- Covers an elbow bearing on a robot arm and carries the angle sensor's mount.
- Datum: the face of the arm's 82 mm round boss. Its bore is 52 mm, and the bearing's outer ring lies 5 mm below the face. The cap must keep that ring from moving outwards.
- The bearing's inner ring and the axle turn and must not be touched.
- Four M5 threads in the boss, on 69 mm, at 45° to the sensor's screws.
- The sensor mount has a 60 mm foot, a centring spigot of 30 mm by 2 mm, and two M4 screws 48 mm apart.
- A 6 mm pin from the axle turns through the centre.
- Side thrust under 0.5 kN; paint mist and bearing grease.
- We build 50 robots a year.

The sensor must be concentric with the bearing, so both centring diameters belong on one turned part. Aluminium 6061 is ample for 0.5 kN and keeps weight off the arm.

A 51.94 mm spigot enters the boss by 5 mm and meets the bearing's outer ring. It is hollowed to 45 mm diameter, 3 mm deep, so the turning parts stay free. The flange matches the 82 mm boss and is 10 mm thick.

On the outside, a 30 mm seat 2.5 mm deep takes the mount's 2 mm spigot, so the mount rests on its foot. An 8 mm hole leaves 1 mm all round the turning pin. The four M5 heads sink into 5.5 mm counterbores, just clear of the mount. Two blind M4 threads hold the sensor without opening a path for grease. The centre hole alone does open one: bearing grease can creep through the 1 mm gap round the pin into the sensor's mount. So the floor of the 30 mm seat has a 12 mm bore for a 6 x 12 x 2 mm lip seal on the pin, pressed in to the bottom with its lip toward the bearing. The bore is 2.5 mm deep: 0.5 mm of lead-in, and 2 mm that grips the seal over its whole width.

The part in build123d (millimetres):

```python
"""Resolver cap."""

import math
from typing import NamedTuple
from build123d import *

MOUNT_SPIGOT = (30, 2)
PIN_SEAL = (12, 2)  # a lip seal on the turning pin keeps the grease from the sensor
EAR_BOSS_D = 82
EAR_BOSS_Y = 152
BULKHEAD_D = 24
RESOLVER_EARS = 24
DOWN = (0, 0, -1)
PITCH = {3: 0.5, 4: 0.7, 5: 0.8, 6: 1, 8: 1.25, 10: 1.5, 12: 1.75, 16: 2}
CLEARANCE = {3: 3.4, 4: 4.5, 5: 5.5, 6: 6.6, 8: 9, 10: 11, 12: 13.5}
COUNTERBORE = {4: 8, 5: 9, 6: 11, 8: 14.5, 10: 17.5, 12: 20}
G18, G14, G38, G12, G34 = 9.73, 13.16, 16.66, 20.96, 26.44  # ISO 228 ports
PITCH |= {G18: 0.907, G14: 1.337, G38: 1.337, G12: 1.814, G34: 1.814, BULKHEAD_D: 1.5}
TAP_DRILL = {d: round((d - p) * 20) / 20 for d, p in PITCH.items()}
LEAD_IN, DRILL_POINT = 0.5, 118


class Bore(NamedTuple):
    kind: str  # drill, tap, ream, seat (bored to a fit), recess or lead-in
    d: float
    at: tuple
    way: tuple
    depth: float
    through: bool = False
    sink: tuple = (0, 0)  # counterbore: diameter, depth
    cone: float = 0  # countersink: diameter
    pointed: bool = False  # it ends in a twist drill's point
    slope: float = 45  # of the countersink, from the axis

    def point(self, depth):
        return Vector(self.at) + Vector(self.way).normalized() * depth

    def place(self, depth=None):
        """Where a screw or fitting sits: on the counterbore's floor, z pointing out."""
        return Plane(self.point(self.sink[1] if depth is None else depth), z_dir=-Vector(self.way)).location

    @property
    def drilled_depth(self):
        return self.depth if self.through or self.kind != "tap" else self.depth + 2 * PITCH[self.d]

    @property
    def lead_in(self):
        return (self.cone - self.d) / 2 if self.cone else LEAD_IN * (self.kind in ("seat", "ream") and self.d >= 12)

    @property
    def profile(self):
        """Its corners (diameter, depth)."""
        wide, sunk = self.sink
        mouth = [(wide, 0), (wide, sunk), (self.d, sunk)] if sunk else [(self.d + 2 * self.lead_in, 0), (self.d, self.lead_in / math.tan(math.radians(self.slope)))] if self.lead_in else [(self.d, 0)]
        pilot = [(TAP_DRILL[self.d], self.depth), (TAP_DRILL[self.d], self.drilled_depth)] if self.drilled_depth > self.depth else []
        return [(0, 0), *mouth, (self.d, self.depth), *pilot, (0, self.drilled_depth + self.pointed * self.d / 2 / math.tan(math.radians(DRILL_POINT / 2)))]


def tapped(size, points, way, depth, through=False):
    return [Bore("tap", size, p, way, depth, through) for p in points]


def cleared(size, points, way, depth, sunk=0):
    return [Bore("drill", CLEARANCE[size], p, way, depth, True, (COUNTERBORE[size], sunk) if sunk else (0, 0)) for p in points]


def polar(r, angle):
    return r * math.cos(math.radians(angle)), r * math.sin(math.radians(angle))


def circle_of(pcd, count, z, start=0):
    return [(*polar(pcd / 2, start + 360 * k / count), z) for k in range(count)]


def grid(xs, ys, zs):
    return [(x, y, z) for x in xs for y in ys for z in zs]


def both(v):
    return -v, v


CUT = Mode.SUBTRACT


def figure(corners, discs=(), plane=Plane.XY):
    """A polygon of corners (u, v) or (u, v, radius), joined with discs (u, v, radius)."""
    area = sum(a[0] * b[1] - b[0] * a[1] for a, b in zip(corners, corners[1:] + corners[:1]))
    with BuildSketch(plane) as s:
        Polygon(*[c[:2] for c in (corners if area > 0 else corners[::-1])], align=None)
        for u, v, r in discs:
            with Locations((u, v)):
                Circle(r)
        for u, v, r in (c for c in corners if len(c) == 3):
            fillet(s.vertices().sort_by_distance((u, v, 0))[0], r)
    return s.sketch


def spun(profile, mode=Mode.ADD):
    """Revolves corners (diameter, z) about z."""
    revolve(figure([(d / 2, z) for d, z in profile], plane=Plane.XZ), Axis.Z, mode=mode)


def bore_out(holes):
    if holes:
        add([Solid.revolve(Face(Wire.make_polygon([(d / 2, 0, z) for d, z in h.profile])), 360, Axis.Z).moved(Plane(h.at, z_dir=h.way).location) for h in holes], mode=CUT)


ELBOW_RACE = (25, 52, 18)
ELBOW_RACE_Y = EAR_BOSS_Y - 5
EAR_CAP_T = 10
EAR_CAP_SCREWS = cleared(5, circle_of(69, 4, EAR_CAP_T, 45), DOWN, EAR_CAP_T, 5.5)
MOUNT_FLOOR = EAR_CAP_T - MOUNT_SPIGOT[1] - 0.5
RESOLVER_CAP_HOLES = [*EAR_CAP_SCREWS, Bore("drill", 8, (0, 0, EAR_CAP_T), DOWN, EAR_CAP_T + 2, True), *tapped(4, grid(both(RESOLVER_EARS), [0], [EAR_CAP_T]), DOWN, 7.5),
                      Bore("seat", PIN_SEAL[0], (0, 0, MOUNT_FLOOR), DOWN, PIN_SEAL[1] + LEAD_IN)]  # the seal sits below the lead-in


def ear_cap_rim(spigot):
    d = ELBOW_RACE[1]
    return [(0, -2), (d - 7, -2), (d - 7, -spigot), (d - 1, -spigot), (d - 0.06, 0.5 - spigot), (d - 0.06, 0), (EAR_BOSS_D, 0), (EAR_BOSS_D, EAR_CAP_T - 1), (EAR_BOSS_D - 2, EAR_CAP_T)]


RESOLVER_CAP = [*ear_cap_rim(EAR_BOSS_Y - ELBOW_RACE_Y), (MOUNT_SPIGOT[0] + 1, EAR_CAP_T), (MOUNT_SPIGOT[0], EAR_CAP_T - 0.5), (MOUNT_SPIGOT[0], MOUNT_FLOOR), (0, MOUNT_FLOOR)]
profile = RESOLVER_CAP
holes = RESOLVER_CAP_HOLES

with BuildPart() as p:
    spun(profile)
    bore_out(holes)

result = p.part
```
